This part closes the front of a small vented oil tank in a museum lift and lets staff read the oil level. The tank's shell is a level steel tube, 200 mm outside, 3 mm thick and 90 mm long; a bought sight glass with a G1 thread 10 mm long and a 42 mm head screws into the part, and a cabinet stands 26 mm ahead of the shell, with its top 38 mm below the tank's axis, over which the glass must be seen. Raising the lift draws 0.185 litres from the half-full tank, there is no pressure beyond the oil's own depth, and one is needed a year.

With no pressure to hold, the sight glass sets the thickness. A 10 mm plate takes the whole 10 mm of its G1 thread, a little over four turns, without a welded boss. The plate is S235, so it welds to the shell. The laser cuts the disc, and the thread is made in a jig.

The disc is 200 mm across, flush with the shell, so the weld runs round an open outer seam. It leaves 16 mm to the cabinet.

The glass sits 10 mm below the tank's axis and 45 mm to one side. Its 42 mm head then ends 31 mm below the axis, 7 mm above the cabinet's top. Near half full, a full lift lowers the oil by 185,000 / (90 × 194) = 10.6 mm. The level can therefore stay in the glass with the lift up or down.

CAD program (CadQuery, mm):

```python
"""Tank front."""

import cadquery as cq


def pipe(d, wall):
    return {"type": "tube", "d": d, "wall": wall}


TANK = pipe(200, 3)
TANK_END_T = 10
TANK_SIGHT = (45, -10)
SIGHT_PORT = (33.25, 30.75, 2.309)  # G1 to ISO 228: thread, core, pitch
port = TANK_SIGHT
d = SIGHT_PORT[0]

result = (
    cq.Workplane("XY")
    .circle(TANK["d"] / 2)
    .moveTo(*port)
    .circle(d / 2)
    .extrude(TANK_END_T)
)
```
